Inside a demolition machine's electrical box, something has to carry the 24 V power supply and separate the mains switchgear from the control board.

- The supply is 159 × 97 × 30 mm and weighs 0.48 kg. It has four M3 threads in its base, 117 × 77 mm apart and centred. A screw may enter them by 2 mm at most.
- It stands on edge, square to the box's back of 2 mm steel, with one long side against the back.
- The box is 188 mm high inside and at least 105 deep here.
- Shocks of 10 g; dry and closed.
- 150 a year; stock screws are M3 × 4.

A flat plate does both jobs: the supply screws to one face, and the plate stands between mains and board. It is laser-cut S235, welded along one 140 mm edge to the box's back, which also earths it. The bead lies on the mains side only: on the other it would hold the supply off the back, by more than the 0.2 mm that its screws can shift in their holes.

The thickness comes from the screws. Through 2.5 mm, an M3 × 4 enters the supply by 1.5 mm, safely short of the 2 mm limit; through 2 mm it would just reach it.

The plate stands 94 mm out from the back, 3 less than the supply, and the outer screws keep 7 mm to its edge. At 10 g the supply pulls with 47 N about 48 mm from the weld, and the plate's own 0.26 kg with 25 N at 47 mm: together 3.5 Nm, or 24 MPa in the plate. The four holes are 3.4 mm, and the two free corners are rounded to 6 mm for the hands that wire the box.

The model, in OpenSCAD:

```openscad
// Box partition. Drawn under the power supply's base. Its edge is welded to the box's back.

$fn = 96;

PARTITION_L = 140;
PARTITION_D = 94;
PARTITION_T = 2.5;
CLEAR_3 = 3.4;
SUPPLY_W = 97;  // width
SUPPLY_HOLES = [[-58.5, -38.5], [-58.5, 38.5], [58.5, -38.5], [58.5, 38.5]];  // threaded holes in the base, x and y
CORNER_R = 6;

module holes(d, places) {
    for (place = places)
        translate(place)
            circle(d = d);
}

// Square corners at the welded edge, round ones at the other.
module outline() {
    translate([0, SUPPLY_W / 2 - PARTITION_D])
        hull() {
            for (side = [-1, 1])
                translate([side * (PARTITION_L / 2 - CORNER_R), CORNER_R])
                    circle(r = CORNER_R);
            translate([-PARTITION_L / 2, CORNER_R])
                square([PARTITION_L, PARTITION_D - CORNER_R]);
        }
}

linear_extrude(height = PARTITION_T)
    difference() {
        outline();
        holes(CLEAR_3, SUPPLY_HOLES);
    }
```
